Design the rear end shield of a servo motor, 30,000 a year; distances run rearward from its joint with the housing, which has a 76 mm bore, an 80 mm square outline with 13.5 mm corner cut-outs, and M4 threads at (-22, 35.5) and its quarter turns. It carries a sliding 35 x 11 mm bearing from -9 to +2, loaded with 150 N across and backed by a 1.5 mm wave washer, round a 14 mm shaft, and must clear a coil cap that fills radii 24.5 to 34.7 up to -0.4. Its rear face at +7 takes M3 screws at radius 27: two for the encoder's plate at 0° and 180°, one for earth at 135° and one for a socket at 296°; three 1.6 mm wires pass at 275° in a rubber bush for a 6.5 mm hole, and a cover with a 68 mm bore and M3 screws at (22.5, 36.5) and its quarter turns closes it, hose-proof like the housing joint.

Two registers, a hub and several bosses in one light piece suit die casting in A380, with the seats turned afterwards.

The coil cap leaves room only inside it and outside it. So a 42 mm hub reaches 10 mm forward through the cap's middle, with 3.5 mm of wall round the bearing, and the 76 mm register is a 3 mm lip outside it. Six ribs tie hub and lip to a 3.5 mm web.

The web is too thin for good M3 threads, so four 7 mm bosses bring them to the full 7 mm. Both registers have grooves for 1.5 mm O-ring cord in a 1.2 mm gap, a squeeze of 20 %. All screws to housing and cover stand outside those rings.

The M4 heads sink 4.2 mm, just below the face, so the cover lies flat on it; 2.8 mm of metal stays under them.

The model, in build123d:

```python
"""Rear shield. Die casting: the sliding bearing's seat in front, the encoder's mounting face behind."""

from collections import namedtuple
from math import copysign, cos, radians, sin, tan
from build123d import *

FRAME = 80
HALF = FRAME / 2
REAR_T = 7
NOTCH, NOTCH_BEVEL = 26.5, 3  # the corners are cut away for the heads of M6 mounting screws
TIE_SCREW = (-22, 35.5)  # M4, once on each side
COVER_SCREW = (22.5, 36.5)  # M3, once on each side
DRAFT, CORE_DRAFT = 1.5, 3
LEAD_IN, BREAK = 0.5, 0.3
PLAY = 0.04  # off the diameter of a register
CLEAR = {2.5: 2.9, 3: 3.4, 4: 4.5}
REAR_REGISTER_D = 76
COVER_REGISTER_D = 68
REGISTER_L, REGISTER_WALL = 5, 3
GROOVE_W = 2
GROOVE_DEPTH = 1.2
Bearing = namedtuple("Bearing", "bore d w land")
REAR_BEARING = Bearing(15, 35, 11, 21.4)  # 6202 2RS, sliding
RIB_T = 2.5
REAR_HUB_D, REAR_HUB_L, REAR_WEB_T, REAR_HOLE_D = 42, 10, 3.5, 20
TIE_HEAD_D, TIE_HEAD_DEPTH = 7.5, 4.2
REAR_SEAT_R = REAR_BEARING.d / 2 + 0.01
BOSS_R, BOSS_D, EARTH_ANGLE, FOOT_ANGLE = 27, 7, 135, 296
PASSAGE_R = 27
PASSAGE_ANGLE = 275
PASSAGE_D = 6.5
ON_AXIS = (Align.CENTER, Align.CENTER, Align.MIN)


def quarters(point):
    """A point and its three copies, a quarter turn apart."""
    x, y = point
    return [(x, y), (-y, x), (-x, -y), (y, -x)]


def polar(r, angle):
    return (r * cos(radians(angle)), r * sin(radians(angle)))


def slope(angle):
    return tan(radians(angle))


def section(points):
    """A half section (radius, z) to revolve about z."""
    with BuildSketch(Plane.XZ) as sketch:
        Polygon(*points, align=None)
    return sketch.sketch


def register(bore, root, way):
    """The outside of a spigot for this bore, from its root to its end, with its O-ring groove."""
    r, groove = (bore - PLAY) / 2, bore / 2 - GROOVE_DEPTH
    land = (REGISTER_L - GROOVE_W) / 2
    steps = [(r, 0), (r, land), (groove, land), (groove, land + GROOVE_W), (r, land + GROOVE_W),
             (r, REGISTER_L - LEAD_IN), (r - LEAD_IN, REGISTER_L)]
    return [(x, root + way * z) for x, z in steps]


def notched_square(inside_r=0, outside_r=0):
    """The outline that housing, rear shield and cover flange share."""
    corner = [(HALF, NOTCH), (NOTCH + NOTCH_BEVEL, NOTCH), (NOTCH, NOTCH + NOTCH_BEVEL), (NOTCH, HALF)]
    with BuildSketch() as outline:
        Polygon(*[quarters(p)[k] for k in range(4) for p in corner], align=None)
        if inside_r:
            fillet([v for v in outline.vertices() if max(abs(v.X), abs(v.Y)) < HALF - 1], inside_r)
        if outside_r:
            fillet([v for v in outline.vertices() if max(abs(v.X), abs(v.Y)) > HALF - 0.01], outside_r)
    return outline.sketch


PLATE_SCREWS = [polar(BOSS_R, 0), polar(BOSS_R, 180)]
EARTH_SCREW, FOOT_SCREW, PASSAGE = polar(BOSS_R, EARTH_ANGLE), polar(BOSS_R, FOOT_ANGLE), polar(PASSAGE_R, PASSAGE_ANGLE)
BOSSES = [*PLATE_SCREWS, EARTH_SCREW, FOOT_SCREW]


def rib(inside, outside, root, height):
    """A drafted rib along x that stands on z = root."""
    tip = RIB_T / 2 - abs(height) * slope(CORE_DRAFT)
    with BuildPart() as web:
        with BuildSketch(Plane.YZ.offset(inside)) as outline:
            half = [(RIB_T / 2 + 1.2, root), (RIB_T / 2, root), (tip, root + height)]
            sunk = root - copysign(0.5, height)
            Polygon((half[0][0], sunk), *half, *[(-y, z) for y, z in reversed(half)], (-half[0][0], sunk), align=None)
            fillet([v for v in outline.vertices() if abs(v.X) < RIB_T / 2 + 0.1], 0.7)
        extrude(amount=outside - inside, dir=(1, 0, 0))
    return web.part


def rear_shield_body():
    """The rear shield without its bores and holes."""
    lip, hub = REAR_REGISTER_D / 2 - REGISTER_WALL, REAR_HUB_D / 2
    floor = REAR_T - REAR_WEB_T
    lip_root = lip - (floor + REGISTER_L) * slope(CORE_DRAFT)
    hub_root = hub + (floor + REAR_HUB_L) * slope(DRAFT)
    rim = COVER_REGISTER_D / 2 - REGISTER_WALL
    with BuildPart() as shield:
        extrude(notched_square(1.5, 0.8), REAR_T, dir=(0, 0, 1), taper=DRAFT)
        # Registers for the housing and the cover, hub, ribs and screw bosses
        revolve(section([(0, 0), *register(REAR_REGISTER_D, 0, -1), (0, -REGISTER_L)]), Axis.Z)
        revolve(section([(0, floor), (lip_root, floor), (lip, -REGISTER_L), (0, -REGISTER_L)]), Axis.Z, mode=Mode.SUBTRACT)
        revolve(section([(0, floor), (hub_root, floor), (hub, -REAR_HUB_L), (0, -REAR_HUB_L)]), Axis.Z)
        fillet(shield.edges().filter_by(GeomType.CIRCLE).filter_by_position(Axis.Z, floor - 0.01, floor + 0.01), 1)
        revolve(section([(rim, REAR_T), *register(COVER_REGISTER_D, REAR_T, 1),
                         (rim + REGISTER_L * slope(5), REAR_T + REGISTER_L)]), Axis.Z)
        for angle in (0, 45, EARTH_ANGLE, 180, 225, 315):
            with Locations(Rot(Z=angle)):
                add(rib(hub - 1, lip + 0.5, floor, 0.5 - floor))
        with Locations(*BOSSES):
            Cone(BOSS_D / 2, BOSS_D / 2 + 0.2, floor, align=ON_AXIS)
    return shield.part


seat, floor = REAR_SEAT_R, REAR_T - REAR_WEB_T
with BuildPart() as shield:
    add(rear_shield_body())
    # Bearing seat G7 and the shaft's hole
    revolve(section([
        (0, -REAR_HUB_L), (seat + LEAD_IN, -REAR_HUB_L), (seat, LEAD_IN - REAR_HUB_L), (seat, floor),
        (REAR_HOLE_D / 2, floor), (REAR_HOLE_D / 2, REAR_T), (0, REAR_T)]), Axis.Z, mode=Mode.SUBTRACT)
    with Locations((0, 0, REAR_T)):
        with Locations(*quarters(TIE_SCREW)):
            CounterBoreHole(CLEAR[4] / 2, TIE_HEAD_D / 2, TIE_HEAD_DEPTH)
        with Locations(*quarters(COVER_SCREW), *BOSSES):
            CounterSinkHole(3 / 2, 3 / 2 + BREAK, counter_sink_angle=90)
        with Locations(PASSAGE):  # for the stator's tails
            CounterSinkHole(PASSAGE_D / 2, PASSAGE_D / 2 + BREAK, counter_sink_angle=90)

result = shield.part
```
